The middle section of a drone's body covers the boards between the battery bay and the head. Heights are from the cage's waist.

The body is 84 mm square with sides crowned to 200 mm radius and 15 mm corners. The bay's rim is 20 mm below the waist, with short lips that rise 3 mm inside it at front and rear. The head's rim is 46 mm above. Four arms, about 18 x 19 mm, leave through the corners at the lower joint. A frame plate inside has its top 8.5 mm below the waist.

Four propellers sweep into the body's corners, to 47.6 mm from its middle on the diagonals, roughly 7 mm above the waist. A fan in the head blows air down that has to get out. At the rear, the scanner's plug, 14 mm wide, and its cable reach through the wall down to 32 mm above the waist. The power button's lead, 1.6 mm thick, passes through beside that cable, down to 31 mm.

Frame and posts carry the loads, not this part. Weight counts. 100 a year.

The blades cut about 3 mm into the corners, so the corners must be open there. Making the openings large solves the air outlet too: each runs from 7 mm below to 39 mm above the waist. What is left is a pillar in each face, 30 mm wide at front and rear and 18 mm at the sides.

With no load to carry, the wall is 1.5 mm of sintered PA12. In the front and rear pillars it is doubled for stiffness, and at the foot of each opening a ledge 1 mm thick lies over the frame plate.

The lower rim fits round the bay's lips. At the top, this part has lips of its own that rise 3 mm into the head, so the shell is trapped between its neighbours and needs no screws. The arms' openings have 0.3 mm of play. A notch 15 mm wide, from 30.5 mm up, lets the plug, its cable and the button's lead through the rear pillar.

The model, in CadQuery:

```python
"""Mid shell. Its four corner windows let the upper blade tips pass, and the cooling air out."""

import math
import cadquery as cq

PLAY = 0.2  # between sintered pieces and what they hold
WHEELBASE, DIHEDRAL, POD_Z, ROTOR_TIP = 238, 7, -12.5, 41
POD_R = WHEELBASE / 2 - ROTOR_TIP * math.sin(math.radians(DIHEDRAL))
ARM_AZIMUTHS = (315, 45, 135, 225)
ARM = cq.Location((POD_R, 0, POD_Z), (0, 1, 0), -DIHEDRAL)  # x runs out along the arm, z along the rotor axes
ARM_ROWS = [(-90, 18, 19, 4.5), (-62, 18, 19, 4.5), (-30, 15.5, 17, 4.5), (-12, 21, 24, 4.5)]  # x, width, height, corner
BODY_W = 84
CROWN_R = 200
BODY_CORNER = 15
SKIN = 1.5
WAIST_Z = -20
NECK_Z = 46
LIP = 3
WINDOW_FRONT, WINDOW_SIDE, WINDOW_Z, WINDOW_CORNER = 15, 9, (-7, 39), 7
WINDOW_SILL = 1  # thickness of the ledge inside each window, over the frame plate
COWL_NOTCH = (15, 30.5)


def turned(angle):
    return cq.Location((0, 0, 0), (0, 0, 1), angle)


def arm_loft(rows, room=0.0):
    sections = []
    for x, width, height, corner in rows:
        outline = cq.Workplane("YZ", origin=(x, 0, 0)).rect(width + 2 * room, height + 2 * room).val()
        sections.append(outline.fillet2D(corner + room, outline.Vertices()))
    return cq.Solid.makeLoft(sections)


def body_section(inset=0.0):
    """A square with crowned sides and round corners."""
    crown_center = CROWN_R - BODY_W / 2
    reach = CROWN_R - BODY_CORNER  # from a crown's centre to a corner's centre
    c = (math.sqrt(2 * reach**2 - crown_center**2) - crown_center) / 2  # corner centre at (c, c)
    # where crown and corner meet
    x = (CROWN_R - inset) * (crown_center + c) / reach - crown_center
    y = (CROWN_R - inset) * c / reach
    side = BODY_W / 2 - inset
    m = c + (BODY_CORNER - inset) / math.sqrt(2)
    return (
        cq.Workplane("XY")
        .moveTo(x, -y)
        .threePointArc((side, 0), (x, y))
        .threePointArc((m, m), (y, x))
        .threePointArc((0, side), (-y, x))
        .threePointArc((-m, m), (-x, y))
        .threePointArc((-side, 0), (-x, -y))
        .threePointArc((-m, -m), (-y, -x))
        .threePointArc((0, -side), (y, -x))
        .threePointArc((m, -m), (x, -y))
        .close()
    )


def column(low, high, inset=0.0):
    return body_section(inset).extrude(high - low).translate((0, 0, low))


def arm_openings():
    opening = arm_loft(ARM_ROWS, 1.5 * PLAY)
    return [opening.moved(turned(a) * ARM) for a in ARM_AZIMUTHS]


def window_bars(plane, edge, along):
    return (
        cq.Workplane(plane)
        .pushPoints([(side * (edge + 25), sum(WINDOW_Z) / 2) for side in (1, -1)])
        .box(50, WINDOW_Z[1] - WINDOW_Z[0], 2 * BODY_W)
        .edges(along)
        .fillet(WINDOW_CORNER)
    )


windows = window_bars("XZ", WINDOW_FRONT, "|Y").intersect(window_bars("YZ", WINDOW_SIDE, "|X"))

lips = (
    column(WINDOW_Z[0] - WINDOW_SILL, NECK_Z, SKIN / 2)
    .union(column(NECK_Z, NECK_Z + LIP, SKIN + PLAY))
    .cut(column(WAIST_Z, NECK_Z + LIP, 2 * SKIN))
    .cut(cq.Workplane("XY").box(100, 40, 200))
)

notch = (
    cq.Workplane("XY", origin=(0, BODY_W / 2, COWL_NOTCH[1]))
    .box(COWL_NOTCH[0], 10, 30, centered=(True, True, False))
)

shell = (
    column(WAIST_Z, NECK_Z)
    .faces(">Z")
    .edges()
    .chamfer(0.3)
    .cut(column(WAIST_Z, NECK_Z, SKIN))
    .union(lips)
    .cut(windows)
    .cut(notch)
)
for opening in arm_openings():
    shell = shell.cut(cq.Workplane(obj=opening))

result = shell
```
